The base of an optical encoder carries its spindle, lamp and circuit board behind a servo motor. Heights count rearward from its seat, a plastic ring bored 52 mm for 3.3 mm, with three M3 screws on a 64 mm circle. A 25 mm coupling turns in the middle, up to 6.4 mm high. The spindle runs in two 8 × 16 × 5 mm ball bearings, 0.4 mm apart. A glass disc, 33 mm wide and 1 mm thick, lies 2.3 mm behind the rear one. A lamp can of 4.7 mm, with a 5.4 mm rim, shines through the disc 14.5 mm off the axis. The 52 mm board carries a detector 0.9 mm high, which must clear the disc by 0.5 mm and stay over lines 0.036 mm apart. The cover leaves 72 mm across. 20,000 a year.

All the optical distances should sit in one piece, so lamp, bearings and board share a single A380 die casting.

It stands on a 71 mm rim, with a pilot of 51.97 mm to centre it. A skirt lifts the deck to 8 mm, clear of the coupling. From there the heights add up: a 1.5 mm lip and the two bearings with their gap put the tube's end at 19.9 mm and the disc's far face at 23.2 mm. With the gap and the detector, the board belongs at 24.6 mm. Five posts are milled to that height in one pass.

Three posts take M2.5 screws. Two hold 2 mm dowels, because screws in clearance holes would not keep the detector over its lines.

The bearing seat is bored from the pilot, so the spindle runs true to the motor. At 16.02 mm it leaves a film for bonding. A boss on the deck guides the lamp, and a hole beside it passes the wires.

The part in FreeCAD (millimetres):

```python
"""Encoder base."""

import math
import FreeCAD as App
import Part
from FreeCAD import Vector

STOCK = 0.5  # left on the castings where they are machined
PLAY = 0.03
BOND_GAP = 0.02
CLEAR = {2.5: 2.7, 3: 3.4, 4: 4.5, 5: 5.5}  # clearance holes, by thread
ENCODER_BEARING = (8, 16, 5)
BASE_D, BASE_T, BASE_PILOT_D, BASE_PILOT_H, BASE_PCD, BASE_ANGLE = 71, 3, 52, 3, 64, 90  # the pilot enters before the coupling does
SKIRT_IN_R, SKIRT_OUT_R, DECK_Z, DECK_T = 23.5, 26.5, 8, 2.5
TUBE_D, TUBE_LIP_D, TUBE_LIP, PRELOAD_GAP = 21, 14, 1.5, 0.4  # the gap lies between the two bearings
POST_PCD, POST_ANGLE, POST_D, POST_THREAD = 45, 30, 6, 5.5
DOWEL_ANGLES = (210, 330)
DOWEL_POST_D = 5
DOWEL_D = 2
DOWEL_HOLE = 5.5
TRACK_R, LAMP_HOLE, LAMP_BOSS_D, LAMP_BOSS_H, WIRE_HOLE_R, WIRE_HOLE = 14.5, 4.8, 8, 6, 20.6, 3.5
SPINDLE_COLLAR_H = 0.8
PLATTER_T = 1.5
DISC_T = 1
DETECTOR_GAP = 0.5
DETECTOR_H = 0.9
TUBE_H = DECK_Z + TUBE_LIP + 2 * ENCODER_BEARING[2] + PRELOAD_GAP
DISC_H = TUBE_H + SPINDLE_COLLAR_H + PLATTER_T
POST_H = DISC_H + DISC_T + DETECTOR_GAP + DETECTOR_H


def lean(height, angle):
    return height * math.tan(math.radians(angle))


def polar(radius, angle):
    return radius * math.cos(math.radians(angle)), radius * math.sin(math.radians(angle))


def circle_of(diameter, count, start):
    return [polar(diameter / 2, start + 360 * k / count) for k in range(count)]


BASE_SCREWS = circle_of(BASE_PCD, 3, BASE_ANGLE)
POSTS = circle_of(POST_PCD, 3, POST_ANGLE)
DOWELS = [polar(POST_PCD / 2, angle) for angle in DOWEL_ANGLES]


def turned(corners):
    """A half section through (r, z) or (r, z, corner radius), revolved about Z; the first and last corners are sharp."""
    points = [Vector(c[0], 0, c[1]) for c in corners]
    edges = []
    last = points[-1]
    for i, corner in enumerate(corners):
        point = points[i]
        if len(corner) == 3:
            radius = corner[2]
            back = (points[i - 1] - point).normalize()
            ahead = (points[i + 1] - point).normalize()
            half = back.getAngle(ahead) / 2
            start = point + back * (radius / math.tan(half))
            end = point + ahead * (radius / math.tan(half))
            middle = point + (back + ahead).normalize() * (radius / math.sin(half) - radius)
            edges.append(Part.LineSegment(last, start).toShape())
            edges.append(Part.Arc(start, middle, end).toShape())
            last = end
        else:
            edges.append(Part.LineSegment(last, point).toShape())
            last = point
    return Part.Face(Part.Wire(edges)).revolve(Vector(0, 0, 0), Vector(0, 0, 1), 360)


def slot(x1, x2, radius, z):
    """A slot along X, with its end arcs centred at x1 and x2."""
    a, b = Vector(x1, -radius, z), Vector(x2, -radius, z)
    c, d = Vector(x2, radius, z), Vector(x1, radius, z)
    return Part.Wire([
        Part.LineSegment(a, b).toShape(),
        Part.Arc(b, Vector(x2 + radius, 0, z), c).toShape(),
        Part.LineSegment(c, d).toShape(),
        Part.Arc(d, Vector(x1 - radius, 0, z), a).toShape()])


BASE_PILOT = [((BASE_PILOT_D - PLAY) / 2 - 0.3, -BASE_PILOT_H), ((BASE_PILOT_D - PLAY) / 2, 0.3 - BASE_PILOT_H), ((BASE_PILOT_D - PLAY) / 2, 0)]


def base_casting():
    front, deck = -BASE_PILOT_H - STOCK, DECK_Z + DECK_T
    casting = turned([
        (0, DECK_Z), (SKIRT_IN_R - lean(DECK_Z - front, 3), DECK_Z, 1), (SKIRT_IN_R, front), (BASE_PILOT_D / 2 + STOCK - 0.1, front), (BASE_PILOT_D / 2 + STOCK + 0.1, -STOCK),
        (BASE_D / 2, -STOCK), (BASE_D / 2 - 0.2, BASE_T), (SKIRT_OUT_R, BASE_T, 0.8), (SKIRT_OUT_R - lean(deck - BASE_T, 2), deck),
        (TUBE_D / 2 + lean(TUBE_H - deck, 3), deck, 1), (TUBE_D / 2, TUBE_H + STOCK), (0, TUBE_H + STOCK)])
    raised = []
    for places, diameter in ((POSTS, POST_D), (DOWELS, DOWEL_POST_D)):
        for x, y in places:
            raised.append(Part.makeCone(diameter / 2 + lean(POST_H - deck, 2), diameter / 2 - lean(STOCK, 2),
                                        POST_H + STOCK - deck, Vector(x, y, deck)))
    inner = TRACK_R - LAMP_BOSS_D / 2
    raised.append(Part.makeLoft([
        slot(inner, TRACK_R, LAMP_BOSS_D / 2, deck),
        slot(inner, TRACK_R, LAMP_BOSS_D / 2 - lean(LAMP_BOSS_H, 3), deck + LAMP_BOSS_H)], True, True))
    casting = casting.multiFuse(raised).removeSplitter()
    seat, lip = ENCODER_BEARING[1] / 2 - STOCK, TUBE_LIP_D / 2 - STOCK
    bore = turned([(0, DECK_Z), (lip - 0.2, DECK_Z), (lip, DECK_Z + TUBE_LIP + STOCK), (seat - 0.3, DECK_Z + TUBE_LIP + STOCK), (seat + 0.2, TUBE_H + STOCK),
                   (0, TUBE_H + STOCK)])
    return casting.cut(bore)


seat = (ENCODER_BEARING[1] + BOND_GAP) / 2
base = base_casting()
base = base.cut(turned([(0, -BASE_PILOT_H), *BASE_PILOT, (BASE_D, 0), (BASE_D, -2 * BASE_PILOT_H), (0, -2 * BASE_PILOT_H)]))
base = base.cut(Part.makeCylinder(BASE_D / 2, 2 * STOCK, Vector(0, 0, POST_H)))
base = base.cut(turned([(0, DECK_Z), (TUBE_LIP_D / 2, DECK_Z), (TUBE_LIP_D / 2, DECK_Z + TUBE_LIP), (seat, DECK_Z + TUBE_LIP), (seat, TUBE_H - 0.3), (seat + 0.3, TUBE_H),
                        (TUBE_D / 2 + 1, TUBE_H), (TUBE_D / 2 + 1, POST_H), (0, POST_H)]))

through = POST_H + 2 * BASE_PILOT_H
holes = [Part.makeCylinder(CLEAR[3] / 2, through, Vector(x, y, -2 * BASE_PILOT_H)) for x, y in BASE_SCREWS]
holes.append(Part.makeCylinder(LAMP_HOLE / 2, through, Vector(TRACK_R, 0, -2 * BASE_PILOT_H)))
holes.append(Part.makeCylinder(WIRE_HOLE / 2, through, Vector(WIRE_HOLE_R, 0, -2 * BASE_PILOT_H)))
for x, y in POSTS:
    holes.append(Part.makeCylinder(1.25, POST_THREAD + 1, Vector(x, y, POST_H - POST_THREAD - 1)))  # M2.5
for x, y in DOWELS:
    holes.append(Part.makeCylinder(DOWEL_D / 2, DOWEL_HOLE, Vector(x, y, POST_H - DOWEL_HOLE)))

result = base.cut(holes).removeSplitter()
Part.show(result)
```
